- Turns a snap-on ring with a cleaning cloth under a suction robot, and lets air up through its middle.
- Datum: the plane where a fixed rubber lip runs on the disc, at R59.3; heights upward.
- Shaft: drives through a sintered steel hub, 11.4 mm across with six round lobes, from -7 to 0 mm. An M3 screw from below holds the disc; its head must stay above the cloth at -11.5 mm.
- Cloth ring: flange top at -5 mm. Its collar, R48.2 to R49.9, rises past the datum, with six gaps 2.8 mm wide for the drive and six barbs that hook outward over an edge at the datum. Between barbs and gaps its top slopes from 1.7 mm down to -2.9 mm at the gaps.
- 1.9 N m peak, 42 N along the axis, 70 rpm, wet.
- 100,000 a year.

The rubber lip wants a smooth face that wears little when wet, and acetal gives that straight from the mould. The steel hub is moulded in, and its lobes pass the torque to the plastic. Gating beside the hub helps the running face stay true.

Air decides the shape: a 17 mm hub, an outer ring, and six spokes with open space between. Each spoke is 3 mm wide and 8.5 mm deep. With 42 N shared by six, 7 N x 41 mm / 36 mm³ gives about 8 MPa at the hub, and the peak torque adds about 20 sideways. A thin ring at R27 ties them together.

The outer ring is a 2 mm flange out to R60, with a wall down to the cloth ring's flange. Its bore, R50.1, guides the collar, and the barbs catch on its top edge.

Where the spokes cross the collar they narrow to 2.2 mm, to enter the gaps. Their undersides are pointed and the collar's top slopes down to the gaps, so a ring offered up askew slides round into place. Only where the spokes land within about 8° of a barb's middle is there no slope, and the ring needs a twist by hand.

The model, in CadQuery:

```python
"""Drive disc. Heights run upward as in the brief, whose datum lies at z = 16.5 here (LAND_Z)."""

import math
import cadquery as cq

WALL = 2
BASE_Z = 20
DRAFT = 0.6
RING_TOP = 11.5
TOOTH_R = 44
COLLAR_R = 49.9
COLLAR_T = 1.7
LAND_Z = 16.5
LAND_R = 60
SPOKES, SPOKE_T, SPOKE_POINT, HUB_D, HUB_Z = 6, 1.8, 0.7, 17, 8
ARM_T = 3                                                                   # a spoke from the hub to the ring's collar
INSERT_D, LOBE_D = 11.4, 2.2                                                # the disc's steel hub
SHAFT_Z = 9.5
HUB_SCREW = (3, 8)


def tan(angle):
    return math.tan(math.radians(angle))


def turned(points):
    """A section in r, z, turned about the z axis."""
    return cq.Workplane("XZ").polyline(points).close().revolve(360, (0, 0, 0), (0, 1, 0))


def peg(d, root, tip, draft=DRAFT):
    """A boss or a core pin: d across at its tip, wider toward its root."""
    return turned([(0, root), (d / 2 + abs(tip - root) * tan(draft), root), (d / 2, tip), (0, tip)])


def band(inner, outer, root, tip):
    """A round wall, drafted on both faces."""
    lean = abs(tip - root) * tan(DRAFT)
    return turned([(inner - lean, root), (outer + lean, root), (outer, tip), (inner, tip)])


def rib(start, end, root, tip, thickness):
    """A drafted rib along x, from its root down to its tip."""
    lean = (root - tip) * tan(DRAFT)
    return (
        cq.Workplane(cq.Plane(((start + end) / 2, 0, root), (1, 0, 0), (0, 0, -1)))
        .rect(end - start + 2 * lean, thickness + 2 * lean)
        .extrude(root - tip, taper=DRAFT)
    )


def hub_insert():
    body = (
        cq.Workplane("XY", origin=(0, 0, SHAFT_Z))
        .circle(INSERT_D / 2)
        .extrude(LAND_Z - SHAFT_Z)
    )
    lobes = (
        cq.Workplane("XY", origin=(0, 0, SHAFT_Z))
        .polarArray(INSERT_D / 2, 0, 360, SPOKES)
        .circle(LOBE_D / 2)
        .extrude(LAND_Z - SHAFT_Z)
    )
    return (
        body.union(lobes)
        .edges("|Z")
        .filter(lambda e: abs(math.hypot(e.Center().x, e.Center().y) - INSERT_D / 2) < 1e-4)
        .fillet(0.5)
    )


def spoke_end():
    """Where a spoke crosses the ring's collar; its pointed underside slides down the collar into a gap."""
    half, shoulder = SPOKE_T / 2 + 0.2, RING_TOP + SPOKE_POINT
    profile = (
        cq.Workplane("YZ")
        .polyline([(-0.3, RING_TOP), (0.3, RING_TOP), (2 * half - 0.3, 2 * shoulder - RING_TOP), (2 * half, BASE_Z), (-2 * half, BASE_Z),
                   (0.3 - 2 * half, 2 * shoulder - RING_TOP)])
        .close()
        .extrude(LAND_R)
    )
    return rib(COLLAR_R - COLLAR_T - 1, COLLAR_R + 1.2, LAND_Z, RING_TOP, 2 * half).intersect(profile)


rim = COLLAR_R + 0.2
section = [(rim, LAND_Z), (rim + 0.1, RING_TOP), (rim + WALL, RING_TOP), (rim + WALL + 0.1, LAND_Z - WALL), (LAND_R - 0.05, LAND_Z - WALL), (LAND_R, LAND_Z)]
ring = (
    turned(section)
    .edges("%CIRCLE")
    .filter(lambda e: abs(e.radius() - section[3][0]) < 1e-4)
    .fillet(0.8)
)
disc = ring.union(peg(HUB_D, LAND_Z, HUB_Z)).union(band(27, 27 + 1.5, LAND_Z, RING_TOP))

arm = rib(HUB_D / 2 - 1, COLLAR_R - COLLAR_T - 0.6, LAND_Z, HUB_Z, ARM_T)
end = spoke_end()
for i in range(SPOKES):
    angle = i * 360 / SPOKES
    disc = disc.union(arm.rotate((0, 0, 0), (0, 0, 1), angle))
    disc = disc.union(end.rotate((0, 0, 0), (0, 0, 1), angle))

# the spokes are blended into the hub and the ring between them
disc = (
    disc.edges()
    .filter(lambda e: abs(e.tangentAt(0.5).z) > 0.9 and e.Length() > WALL and math.hypot(e.Center().x, e.Center().y) < TOOTH_R)
    .fillet(SPOKE_T / 2)
)
disc = disc.cut(hub_insert()).cut(peg(HUB_SCREW[0] + 0.3, HUB_Z, SHAFT_Z))

result = disc
```
